Valves and gauges are clamped to a vacuum manifold, a stainless tube of 107.95 mm with a 2 mm wall, and each needs a KF25 flange to ISO 2861 whose face lies 84.1 mm from the manifold's axis. The heaviest load is a valve of about 1 kg with a 2 kg workpiece, acting 54 mm beyond that face and square to the connection's axis; the clamp reaches 6 mm behind the face, and heating tape covers the manifold up to 3.1 mm thick. The manifold is baked at 120 °C, and 360 connections are needed a year.

At 360 a year this should be one piece from one bar, with a single weld. Flange, bore and tube are turned in one chucking from 304, then parted off and faced.

The flange follows the standard: 40 mm outside, a recess of 26.2 mm and a 15 degree back for the clamp. Behind it the tube is 28 mm outside and 24 mm inside. The load of 30 N acts 84 mm from the manifold's wall, so the moment there is 2.5 N m and the stress about 2.5 MPa.

An overall length of 35 mm carries the square end 1 to 3 mm past the manifold's inner wall. It can be welded from inside all round without being shaped to the curve. Outside, 30 mm stands free, enough for the clamp and the heating tape.

The model, in build123d:

```python
"""KF25 stub."""

import math
from collections import namedtuple
from build123d import *

Kf = namedtuple("Kf", "name outside recess tube bore ring")
KF25 = Kf("KF25", 40, 26.2, 28, 24, 28)
KF_RIM = 3
KF_RECESS = 2.5
KF_SLOPE = math.tan(math.radians(15))
STUB_L = 35


def outline(points, plane=Plane.XZ):
    """A closed sketch through the points; a third number rounds that corner."""
    with BuildSketch(plane) as sketch:
        with BuildLine():
            Polyline(*[p[:2] for p in points], close=True)
        make_face()
        for u, v, radius in [p for p in points if len(p) == 3]:
            fillet(sketch.vertices().sort_by_distance((u, v, 0))[0], radius)
    return sketch.sketch


def turn(points, mode=Mode.ADD, arc=360):
    """Revolves a profile of (radius, z) about z."""
    revolve(outline(points), Axis.Z, arc, mode=mode)


def kf_lip(kf, face=0, out=1, bore=None):
    """The profile of a KF flange at z = face that looks up (out = 1) or down: from its bore round to its tube."""
    back = KF_RIM + (kf.outside - kf.tube) / 2 * KF_SLOPE
    points = [((kf.bore if bore is None else bore) / 2, KF_RECESS), (kf.recess / 2, KF_RECESS), (kf.recess / 2, 0), (kf.outside / 2, 0), (kf.outside / 2, KF_RIM),
              (kf.tube / 2, back)]
    return [(r, face - out * deep) for r, deep in points]


kf = KF25

with BuildPart() as stub:
    turn([*kf_lip(kf), (kf.tube / 2, -STUB_L), (kf.bore / 2, -STUB_L)])

result = stub.part
```
